- Turns an underwater gripper without end, while a push rod slides through its middle to work the jaws.
- Datum: the front face of the arm's head, which holds both bearings and the lip seal; outward positive.
- Two 6802 bearings (15 x 24 x 5) at -14 to -9 and -30 to -25 mm; a 17 x 30 x 7 lip seal at -7.3 to -0.3.
- Gear wheel: 15 mm bore, from -30 to -43, driven with 1.1 N m; its M3 set screw is at -40. A 15 mm circlip goes behind it.
- Push rod: 8 mm, with two O-rings that travel between -21 and +1.
- Gripper frame: bolted on at +9, with a 14 mm centring bore and two M4 threads at 13 mm radius.
- Behind, a fixed plate with a 17 mm hole starts at -45; a rubber ring follows at -49.
- 10 N across the jaw tips, at +160. Gripping presses the gripper's frame inward with up to 520 N. Sea water at 0.3 MPa outside.
- 12 a year.

Everything here runs on one axis: two bearings, a rotary seal, a sliding seal and the gripper. So it is one turned piece, with its stem and bore cut in one chucking and the stem's seats ground. Stainless 316 gives the lip seal a track that sea water is slow to pit.

The stem is 15 mm for the bearings and steps up to 17 mm for the seal. That step rests on the front bearing and takes the water's push, 0.3 x 177 = 53 N, and the grip's, up to 520 N. At the back a circlip groove holds the wheel, and a flat gives its set screw a grip against turning.

The 8 mm bore is smooth right through and chamfered in front, so the rod's O-rings enter uncut. The wall is 3.5 mm, and 10 N at the tips bends it with 1.7 N m, or about 6 MPa.

In front, a 34 mm flange, 4 mm thick, has a 13.96 mm pilot that centres the gripper. Its two screws go in from behind.

The part in CadQuery (millimetres):

```python
"""Spindle."""

import cadquery as cq

CLEAR = {2: 2.4, 2.5: 2.9, 3: 3.4, 4: 4.5, 6: 6.6}
B6802 = (15, 24, 5, 17.9)
WRIST_SEAL = (17, 30)
WRIST_BEARINGS = (-14, -30)
FLANGE_D, FLANGE_Z, FLANGE_T, FLANGE_BOLT, PILOT_D, PILOT_L = 34, 5, 4, 13, 14, 2.5
WHEEL_Z = -31
WHEEL_FACE = 6
GEAR_HUB_L = 6
GEAR_SET_Z = WHEEL_Z - WHEEL_FACE - GEAR_HUB_L / 2
CIRCLIP_Z, CIRCLIP_GROOVE, SPINDLE_END, SPINDLE_FLAT = WHEEL_Z - WHEEL_FACE - GEAR_HUB_L, 14.3, -46, 6.8
ROD_D = 8
YOKE_Z = FLANGE_Z + FLANGE_T


def section(*corners):
    """Half section of a round piece, from (diameter, z) corners."""
    return cq.Workplane("XZ").polyline([(d / 2, z) for d, z in corners]).close()


shoulder, d, slot = WRIST_BEARINGS[0] + B6802[2], B6802[0], CIRCLIP_Z - 1.1
spindle = (
    section((ROD_D, SPINDLE_END), (d - 1, SPINDLE_END), (d, SPINDLE_END + 0.5), (d, slot), (CIRCLIP_GROOVE, slot), (CIRCLIP_GROOVE, CIRCLIP_Z), (d, CIRCLIP_Z), (d, shoulder),
            (WRIST_SEAL[0] - 0.8, shoulder), (WRIST_SEAL[0], shoulder + 1.2), (WRIST_SEAL[0], FLANGE_Z), (FLANGE_D, FLANGE_Z), (FLANGE_D, YOKE_Z), (PILOT_D - 0.04, YOKE_Z),
            (PILOT_D - 0.04, YOKE_Z + PILOT_L - 0.4), (PILOT_D - 0.84, YOKE_Z + PILOT_L), (ROD_D + 0.8, YOKE_Z + PILOT_L), (ROD_D, YOKE_Z + PILOT_L - 1.2))
    .revolve(360, (0, 0, 0), (0, 1, 0))
)
bolt_holes = (
    cq.Workplane("XY", origin=(0, 0, FLANGE_Z))
    .pushPoints([(FLANGE_BOLT, 0), (-FLANGE_BOLT, 0)])
    .circle(CLEAR[4] / 2)
    .extrude(FLANGE_T + 0.5)
)
# flat for the wheel's set screw
flat = cq.Workplane("XY").box(2, d, 5).translate((SPINDLE_FLAT + 1, 0, GEAR_SET_Z))

result = spindle.cut(bolt_holes).cut(flat)
```
